A short beam reaches sideways from the 60 mm high outer face of a sweeper's frame rail and carries a side brush, a body post and, on its outer end, a bracket plate 131.5 mm from the rail. Measured from the rail's face, the brush arm hangs on two 6 mm plates that start at 20 and 90 mm, and the post, 30 mm square, stands on top at 86 mm. If the brush jams while its lift pulls, 750 N act downward at the brush, 58 mm out from the rail and 221 mm ahead of the beam's centreline; 200 beams are needed a year.

The jammed brush mainly twists this beam: 750 N × 221 mm = 166 N m, against only 43 N m of bending at the rail. That calls for a closed section.

A 60 × 40 × 3 tube in S235 encloses 57 × 37 mm, so the shear stress is 166,000 / (2 × 2109 × 3) = 13 MPa. An open channel of the same outline and thickness would see about 400 MPa and yield.

The 60 mm side stands upright and matches the rail's face, so tops and undersides run flush for the plates and the post. Both ends are sawn square at 131.5 mm: one is welded to the rail, and the bracket plate covers the other.

The model, in FreeCAD:

```python
"""Front outrigger."""

import FreeCAD as App
import Part
from FreeCAD import Vector

SIDE = 524  # half width over the lower panels
PANEL_T = 1.5
BEAM = (40, 60, 3)
TUBE_R = 5
STAY_T = 6
RAIL_X = 365
OUTER = RAIL_X + 20
PANEL_IN = SIDE - PANEL_T


def rounded_bar(width, depth, length, radius):
    """A bar along z, centred on the axis, with its long edges rounded."""
    bar = Part.makeBox(width, depth, length, Vector(-width / 2, -depth / 2, 0))
    long_edges = [e for e in bar.Edges if e.BoundBox.ZLength > length / 2]
    return bar.makeFillet(radius, long_edges)


def tube(size, length):
    """A length of rectangular tube along z."""
    outside = rounded_bar(size[0], size[1], length, TUBE_R)
    inside = rounded_bar(size[0] - 2 * size[2], size[1] - 2 * size[2], length, TUBE_R - size[2])
    return outside.cut(inside)


result = tube(BEAM, PANEL_IN - STAY_T - OUTER)
Part.show(result)
```
